Needed: a holder for a hinge pin inside a sheet-steel door, at its top and again at its bottom. The door must lift away when the pins are drawn back.

- The pin is a 10 mm dowel, 40 mm long. It must stand out 13 mm through the door's flange into a bush on the cabinet, and leave at least 5 mm to grip at its other end.
- The flange is 1.2 mm thick. At the bottom a 2 mm doubler lies on it. It begins 4 mm from the pin's axis, toward the door's free edge, and its end is hollowed to a 20.2 mm circle about that axis.
- The door's skin is 14.8 mm from that axis. Tools reach the pin from the opposite side.
- When the open door is pushed against its stop, the lower pin takes 3 kN sideways.
- 400 a year, outdoors.

The part has to guide the pin, hold it and let it go. A plain ring with a set screw does all three. It is turned from S235 bar, which welds to the door and its doubler.

The outside is 20 mm, to fit the hollow in the doubler's end, and stays 4.8 mm clear of the skin. The length is also 20 mm. With 13 mm of pin standing out, 7 mm remain behind the ring to pull on. At 3 kN the pin presses on the bore with 3,000 / (10 x 20) = 15 MPa on average. As the load sits about 17 mm from the ring's middle, the edge sees some 90 MPa, which mild steel bears.

The bore is reamed to 10.02 mm, so the pin slides by hand but doesn't rattle. The welds and the door's paint can take up that 0.02 mm, so the reamer goes through once more after both, and the pin goes in greased. Halfway up, an M5 thread goes through the 5 mm wall, toward the side where a key can reach. The edges of both end faces are chamfered by 0.5 mm.

The model, in build123d:

```python
"""Hinge collar. With its set screw slack the pin pulls back, and the door comes off."""

import functools
from build123d import *

CUT = Mode.SUBTRACT
X, Y, Z = Vector(1, 0, 0), Vector(0, 1, 0), Vector(0, 0, 1)


def across(axis, at):
    """The plane square to an axis: its sketch is drawn in (y, z), (x, z) or (x, y)."""
    return {"x": Plane.YZ.offset(at), "y": Plane.XZ.offset(-at), "z": Plane.XY.offset(at)}[axis]


def disc(d, u=0, v=0):
    return Face(Wire.make_circle(d / 2, Plane((u, v, 0))))


def rounds(d, spots, axis, span, mode=Mode.ADD):
    low, high = sorted(span)
    extrude([across(axis, low) * disc(d, *spot) for spot in spots], amount=high - low, dir={"x": X, "y": Y, "z": Z}[axis], mode=mode)


def holes(d, spots, axis="z", span=(-2000, 2000)):
    rounds(d, spots, axis, span, CUT)


@functools.cache
def make_ring(bore, outside, length, edge=0):
    """A washer, spacer, sleeve or bearing ring."""
    with BuildPart() as piece:
        rounds(outside, [(0, 0)], "z", (0, length))
        if bore:
            holes(bore, [(0, 0)])
        if edge:
            chamfer(piece.edges().filter_by(GeomType.CIRCLE), edge)
    return piece.part


with BuildPart() as collar:
    add(make_ring(10.02, 20, 20, 0.5))
    holes(5, [(0, 10)], "x", (0, 12))

result = collar.part
```
